On our line racer, a sensor has to look down well to the right of the body, and two batteries need a place across the tail. One part should do both; one a year.

Datum: centreline and axle height, y left, z up, in mm.
- It bolts to the tail through 3 mm packers, M3 at y = ±43, z = -0.5.
- A circuit board, 35 wide and 18.5 high, is glued to its front, centred at y = -109.5, z = -5.5. Solder joints stand 0.6 off the board's back, up to z = 0 between y = -110 and -104.
- A cell, 14.5 across and 50.5 long, is tied to its back at y = 4, z = 6.75.
- A 20 g battery sticks to its back on a 22 mm wide pad at y = -44, over one of the bolts.

If the tip catches something, it sees the robot's weight, 3.2 N, forward or back. Keep the overhang light.

A flat strip of 3 mm spruce, laser-cut, is light, stiff and easy to glue to. It runs from y = -127, the board's outer edge, to y = 51, and is 22 mm high, which backs the tied cell over its full height.

The solder joints would hold the board off the wood. A stepped notch in the lower edge clears them: 24 mm wide and 7 mm deep, then 16 mm wide and 11.5 mm deep where the joints reach highest. The board still has 8 mm of wood behind its outer end and 3 mm behind its inner end.

At the notch 10.5 mm of height is left. With 3.2 N at the tip, 32 mm away, that is about 102 / 15.8 = 6.5 MPa. At the bolt it is about 12 MPa. Spruce bears several times that along the grain.

The bolt holes are countersunk at the back, because the battery's pad lies over one of them.

The part in FreeCAD (millimetres):

```python
"""Arm, drawn flat: X is the brief's y, Y is its z, and Z runs forward from the back face."""

import FreeCAD as App
import Part
from FreeCAD import Vector

M3_CLEAR, SINK_D = 3.4, 6.8  # the countersink takes the head of ISO 10642 M3
WOOD_T = 3
ARM_TIP, ARM_END, ARM_LOW, ARM_TOP = -127, 51, -8, 14
ARM_SCREWS = [(-43, -0.5), (43, -0.5)]
ARM_NOTCHES = {-107: (24, 7), -103: (16, 11.5)}

arm = Part.makeBox(ARM_END - ARM_TIP, ARM_TOP - ARM_LOW, WOOD_T, Vector(ARM_TIP, ARM_LOW, 0))

corners = []
for y, (width, depth) in ARM_NOTCHES.items():
    arm = arm.cut(Part.makeBox(width, 2 * depth, WOOD_T, Vector(y - width / 2, ARM_LOW - depth, 0)))
    for side in (-1, 1):
        corners.append(Vector(y + side * width / 2, ARM_LOW + depth, WOOD_T / 2))
arm = arm.removeSplitter()

# round the inner corners of the stepped notch
edges = [e for e in arm.Edges if any(e.CenterOfMass.distanceToPoint(c) < 0.001 for c in corners)]
arm = arm.makeFillet(1, edges)

# screw holes, countersunk from the back face
for x, y in ARM_SCREWS:
    at = Vector(x, y, 0)
    arm = arm.cut(Part.makeCylinder(M3_CLEAR / 2, WOOD_T, at))
    arm = arm.cut(Part.makeCone(SINK_D / 2, M3_CLEAR / 2, (SINK_D - M3_CLEAR) / 2, at))

result = arm
Part.show(result)
```
